The cabinet of a benchtop instrument has two side walls of 1.5 mm steel. The front, the rear cover and the floor each meet both walls at right angles. This part joins wall and sheet.

- One part serves all six places.
- It is fixed for good to the flat inner face of the wall, before painting.
- The wall's edges are folded inward, with a 1.5 mm inside radius, and reach 18.2 mm over the part. The sheet stops 0.3 mm short of them.
- The sheet, 1.5 mm thick, lies on it. Two M5 screws enter from outside, 24 mm from the wall's inner face and 146 mm apart.
- Nobody can hold a nut once the cabinet is shut.
- Room: 34 mm out from the wall, and 90 mm each way from midway between the screws.
- Load: someone lifts the 22.8 kg machine by its walls. The two floor joints then carry it, 112 N each.
- Dry room, 15 to 35 °C.
- 600 a year.

The joint needs a face against the wall, a face under the sheet, and threads that stay put. An angle with one bend gives all three. It is laser cut from 1.5 mm DC01, which spot-welds to the steel wall and is powder coated with it.

The 18 mm leg leaves about 15 mm of flat for the welds. The bend's outside radius of 3 mm clears the 1.5 mm radius inside the wall's fold. The other face is 32 mm wide, within the 34 mm allowed, and runs 8 mm past the screw line. Its two 6.4 mm holes take M5 clinch nuts, so no hand is needed behind the sheet.

The length of 170 mm carries the holes 12 mm from each end and keeps 5 mm inside the room at both ends. When the machine is lifted, the bend sees 112 N × 22.5 mm / (170 × 1.5² / 6) = 40 MPa if the whole length shares the load, which is low for this steel.

The holes lie symmetrically about the middle, so the angle can be turned end for end and fits left and right walls alike.

The part in FreeCAD (millimetres):

```python
"""Rail. The origin is midway between the screws, on the face under the sheet; the wall's inner face is at x = 24."""

import math

import FreeCAD as App
import Part
from FreeCAD import Vector

T = 1.5
BEND = 1.5
WIDTH = 522
CLINCH_HOLE = 6.4
RAIL_X, RAIL_L, RAIL_LEG, RAIL_LIP, RAIL_HOLES = 235.5, 170, 18, 8, 146

reach = WIDTH / 2 - T - RAIL_X
y = -RAIL_L / 2
outer = BEND + T
centre = Vector(reach - outer, y, -outer)
middle = Vector(math.sqrt(0.5), 0, math.sqrt(0.5))

# Section, with both bend radii about the same centre
leg_out = Vector(reach, y, -RAIL_LEG)
leg_in = Vector(reach - T, y, -RAIL_LEG)
lip_top = Vector(-RAIL_LIP, y, 0)
lip_under = Vector(-RAIL_LIP, y, -T)
out_a, out_b = centre + Vector(outer, 0, 0), centre + Vector(0, 0, outer)
in_a, in_b = centre + Vector(BEND, 0, 0), centre + Vector(0, 0, BEND)

section = Part.Wire([
    Part.makeLine(leg_out, out_a),
    Part.Arc(out_a, centre + middle * outer, out_b).toShape(),
    Part.makeLine(out_b, lip_top),
    Part.makeLine(lip_top, lip_under),
    Part.makeLine(lip_under, in_b),
    Part.Arc(in_b, centre + middle * BEND, in_a).toShape(),
    Part.makeLine(in_a, leg_in),
    Part.makeLine(leg_in, leg_out),
])
rail = Part.Face(section).extrude(Vector(0, RAIL_L, 0))

for hole_y in (-RAIL_HOLES / 2, RAIL_HOLES / 2):
    rail = rail.cut(Part.makeCylinder(CLINCH_HOLE / 2, 3 * T, Vector(0, hole_y, -2 * T)))

result = rail
Part.show(result)
```
